Between a transformer's 120 V winding and the low-voltage windings over it, insulation must withstand 3 kV and give at least 5 mm of creepage. The inner winding measures 44.6 x 37.7 mm with 7 mm corners and fills the 33.6 mm between two nylon flanges. The outer windings will reach an outline of 60.2 x 49 mm with 11.5 mm corners, and need 33 mm of that height. No more than 0.3 mm of build can be spared over the inner winding. The coil runs near 95 °C and is varnished later; 50,000 are made a year.

Thin build and high voltage suit adhesive polyester tape, wound on as part of the coil. Three turns make 0.2 mm, so no single flaw in the tape bridges the windings.

A plain sleeve would fail on creepage: at each flange the two windings would be only the tape's thickness apart. The tape is therefore wider than the winding space, and its edges turn outward along both flanges as cuffs. These reach the outer windings' full outline. The shortest path round a cuff is across the coil's width, (49 − 37.7) / 2 = 5.65 mm; along its length it is 7.8 mm.

Each cuff is 0.2 mm thick, which leaves 33.2 mm of height for the outer windings.

CAD program (build123d, mm):

```python
"""Barrier."""

from build123d import *

COIL_HEIGHT = 33.6
PRIMARY = (44.6, 37.7, 7)
OUTER_SECONDARY = (60.2, 49, 11.5)
BARRIER_THICK = 0.2
SECONDARY_HEIGHT = COIL_HEIGHT - 2 * BARRIER_THICK


def grown(outline, build):
    return outline[0] + 2 * build, outline[1] + 2 * build, outline[2] + build


def drum(outline, height):
    """The room inside an outline, about the coil's middle."""
    with BuildPart(mode=Mode.PRIVATE) as room:
        with BuildSketch():
            RectangleRounded(*outline)
        extrude(amount=height / 2, both=True)
    return room.part


with BuildPart() as barrier:
    # A cuff along each flange covers the secondaries' ends: 5.5 of creepage from the primary at the least
    add(drum(OUTER_SECONDARY, COIL_HEIGHT))
    add(drum(OUTER_SECONDARY, SECONDARY_HEIGHT), mode=Mode.SUBTRACT)
    add(drum(grown(PRIMARY, BARRIER_THICK), COIL_HEIGHT))
    add(drum(PRIMARY, COIL_HEIGHT), mode=Mode.SUBTRACT)

result = barrier.part
```
